- One of two equal jaws of a pneumatic gripper; it carries a customer's finger and swings 90° outward from upright. 6,000 a year.
- Datum: its pivot axis, z toward the finger, x outward.
- Pivot: a 5 mm hardened pin between two cheeks 6.05 mm apart.
- Drive: a 4 mm hardened pin, parallel to the pivot, on the line x −7. It stands at z −6.9 with the jaw upright and z +7.1 with it open; overtravel adds 0.7 mm below and 0.2 above. The jaw goes on after this pin is in place.
- The other jaw's pivot is at x −26, in the same plane.
- Both drive pins together are pulled down with 452 N; each upright jaw must give 1.95 N m.
- Finger: foot 14 mm wide, two M5 14 mm apart, 4 H8 dowel midway at z 32.8, inner seat at x −0.5.
- Static load: 120 N along z, 6.2 N m about any axis; up to 11.5 N m about the pivot if the jaw is blocked while it opens.

The drive pin moves in a straight line and the jaw in an arc, so the hub needs a slot. I point it inward and 33° down, with its centre line 2 mm below the pivot. The upright lever is then (7 + 2 sin 33°)/cos² 33° = 11.5 mm, and 452 × 11.5/2 = 2.6 N m leaves a quarter for friction. The slot is open at the rim, so the jaw hooks onto the pin.

The hub is 25 mm across, 1 mm clear of its neighbour, and 6 mm thick between the cheeks. Between slot and pivot bore 2.3 mm of steel remains. The neck is 8 × 6 mm: 6.2 N m sideways gives 6,200/48 = 129 MPa, and 11.5 N m about the pivot at most 11,500/64 = 180 MPa.

420 stainless steel is milled from flat bar, then the hub is hardened and its sides, bore and slot flanks are ground. The finger block is 16 mm wide. Ribs 1 mm high along both edges of each face locate a 14 mm foot, inside or outside.

The part in FreeCAD (millimetres):

```python
"""Jaw."""

import math
import FreeCAD as App
import Part
from FreeCAD import Vector

EDGE_BREAK = 0.3
PIVOT_X = 13
HUB_R = 12.5
HUB_T = 6
HUB_CHAMFER_FROM, HUB_CHAMFER_ARC = 105, 300  # round the rim, from one side of the neck to the other
JAW_OFFSET = 3.5
JAW_T = 8
JAW_W = 16
JAW_ROOT = 17
JAW_TIP = 46.5
JAW_CORNER_R = 0.6
JAW_CHAMFER = 0.25
RIB = 1  # height and width of the ribs that locate a finger
NECK_R_INNER = 3
NECK_R_OUTER = 2.2
NECK_R_SIDE = 2
FINGER_THREAD = 5  # M5, ISO 261
FINGER_DOWEL = 4  # H8, for an ISO 2338 pin
FINGER_DOWEL_Z = 32.8
FINGER_PITCH = 7
PIVOT_PIN_D = 5
DRIVE_PIN_D = 4
PIVOT_BORE = PIVOT_PIN_D + 0.04
PIN_X = 6
CRANK = PIVOT_X - PIN_X  # from the pivot to the line that the drive pin runs on
SLOT_ANGLE = 33  # the slot points inward, so far below the level with the jaws parallel
SLOT_OFFSET = 2  # its centre line passes below the pivot
SLOT_W = DRIVE_PIN_D + 0.04
SLOT_SPARE = 0.2  # beyond the pin's innermost place
SLOT_END = math.sqrt(CRANK**2 - SLOT_OFFSET**2) - SLOT_SPARE
SLOT_MOUTH_R = 0.6
SIDES = (-1, 1)
X, Y, Z = Vector(1, 0, 0), Vector(0, 1, 0), Vector(0, 0, 1)


def turned(*points):
    """A solid of revolution about z, from its corners (radius, z)."""
    corners = [Vector(r, 0, z) for r, z in points]
    return Part.Face(Part.makePolygon(corners + corners[:1])).revolve(Vector(), Z, 360)


def chamfered_hole(d, length):
    """A through hole about z = 0 with both mouths broken."""
    r, end = d / 2, length / 2
    return turned((0, -end), (r + EDGE_BREAK, -end), (r, EDGE_BREAK - end), (r, end - EDGE_BREAK), (r + EDGE_BREAK, end), (0, end))


def line(start, end):
    return Part.LineSegment(start, end).toShape()


def arc(start, middle, end):
    return Part.Arc(start, middle, end).toShape()


def corner_arc(centre, start, end):
    """The shorter arc about a centre."""
    toward = (start - centre) + (end - centre)
    return arc(start, centre + toward * ((start - centre).Length / toward.Length), end)


def neck_corner(side, radius):
    """Centre of the fillet between hub and neck, and its ends on the rim and on the neck."""
    flank = JAW_OFFSET + side * JAW_T / 2
    x = flank + side * radius
    z = math.sqrt((HUB_R + radius)**2 - x**2)
    centre = Vector(x, 0, z)
    return centre, centre * (HUB_R / (HUB_R + radius)), Vector(flank, 0, z)


def in_slot(x, z):
    """A point given in the slot's direction, x toward its mouth."""
    return App.Rotation(Vector(0, -1, 0), 180 + SLOT_ANGLE).multVec(Vector(x, 0, z))


def mouth_corner(side):
    """Centre of the fillet at the slot's mouth, and its ends on the rim and in the slot."""
    flank = SLOT_OFFSET + side * SLOT_W / 2
    z = flank + side * SLOT_MOUTH_R
    x = math.sqrt((HUB_R - SLOT_MOUTH_R)**2 - z**2)
    centre = in_slot(x, z)
    return centre, centre * (HUB_R / (HUB_R - SLOT_MOUTH_R)), in_slot(x, flank)


def slotted_profile():
    """The slot is open at the rim, so that the jaw hooks onto its drive pin."""
    inner, inner_rim, inner_neck = neck_corner(-1, NECK_R_INNER)
    outer, outer_rim, outer_neck = neck_corner(1, NECK_R_OUTER)
    low, low_rim, low_slot = mouth_corner(1)
    high, high_rim, high_slot = mouth_corner(-1)
    low_end = in_slot(SLOT_END, SLOT_OFFSET + SLOT_W / 2)
    high_end = in_slot(SLOT_END, SLOT_OFFSET - SLOT_W / 2)
    inner_top = Vector(JAW_OFFSET - JAW_T / 2, 0, JAW_TIP - RIB)
    outer_top = Vector(JAW_OFFSET + JAW_T / 2, 0, JAW_TIP - RIB)
    return Part.Face(Part.Wire([
        line(outer_top, outer_neck),
        corner_arc(outer, outer_neck, outer_rim),
        arc(outer_rim, Vector(HUB_R, 0, 0), low_rim),
        corner_arc(low, low_rim, low_slot),
        line(low_slot, low_end),
        arc(low_end, in_slot(SLOT_END - SLOT_W / 2, SLOT_OFFSET), high_end),
        line(high_end, high_slot),
        corner_arc(high, high_slot, high_rim),
        arc(high_rim, Vector(-HUB_R, 0, 0), inner_rim),
        corner_arc(inner, inner_rim, inner_neck),
        line(inner_neck, inner_top),
        line(inner_top, outer_top),
    ]))


profile = slotted_profile()
thread, dowel = chamfered_hole(FINGER_THREAD, JAW_T), chamfered_hole(FINGER_DOWEL, JAW_T)
pivot = chamfered_hole(PIVOT_BORE, HUB_T)

# Hub, neck and block
jaw = profile.translated(Vector(0, -JAW_W / 2, 0)).extrude(Vector(0, JAW_W, 0))
block = Part.makeBox(JAW_T + 2 * RIB, JAW_W, JAW_TIP - JAW_ROOT, Vector(JAW_OFFSET - JAW_T / 2 - RIB, -JAW_W / 2, JAW_ROOT))
block = block.makeFillet(JAW_CORNER_R, [e for e in block.Edges if e.BoundBox.YLength > JAW_W / 2])
jaw = jaw.fuse(block).removeSplitter()

# Hub and neck are thinner than the block
for side in SIDES:
    middle = side * (HUB_T + JAW_W) / 2
    cheek = Part.makeBox(4 * HUB_R, JAW_W, JAW_TIP, Vector(-2 * HUB_R, middle - JAW_W / 2, JAW_ROOT - JAW_TIP))
    cheek = cheek.makeFillet(NECK_R_SIDE, [e for e in cheek.Edges if e.BoundBox.XLength > HUB_R])
    jaw = jaw.cut(cheek)
jaw = jaw.removeSplitter()
jaw = jaw.makeChamfer(JAW_CHAMFER, [e for f in jaw.Faces if abs(f.CenterOfMass.y) > HUB_T for e in f.Edges])

# The rim's chamfers lead the hub in between the cheeks
for side in SIDES:
    y = side * HUB_T / 2
    section = Part.Face(Part.makePolygon([
        Vector(HUB_R + EDGE_BREAK, y, 0),
        Vector(HUB_R, y + EDGE_BREAK, 0),
        Vector(HUB_R - EDGE_BREAK, y, 0),
        Vector(HUB_R, y - EDGE_BREAK, 0),
        Vector(HUB_R + EDGE_BREAK, y, 0),
    ]))
    section = section.rotated(Vector(), Y, -HUB_CHAMFER_FROM)
    jaw = jaw.cut(section.revolve(Vector(), Vector(0, -1, 0), HUB_CHAMFER_ARC))

# A channel in each face leaves the four ribs
for side in SIDES:
    x = JAW_OFFSET + side * (JAW_T / 2 + RIB)
    jaw = jaw.cut(Part.makeBox(2 * RIB, JAW_W - 2 * RIB, JAW_TIP, Vector(x - RIB, RIB - JAW_W / 2, JAW_ROOT - RIB)))

# Finger holes
for side in SIDES:
    place = Vector(JAW_OFFSET, 0, FINGER_DOWEL_Z + side * FINGER_PITCH)
    jaw = jaw.cut(thread.rotated(Vector(), Y, 90).translated(place))
jaw = jaw.cut(dowel.rotated(Vector(), Y, 90).translated(Vector(JAW_OFFSET, 0, FINGER_DOWEL_Z)))

# Pivot bore
jaw = jaw.cut(pivot.rotated(Vector(), X, 90))

result = jaw.removeSplitter()
Part.show(result)
```
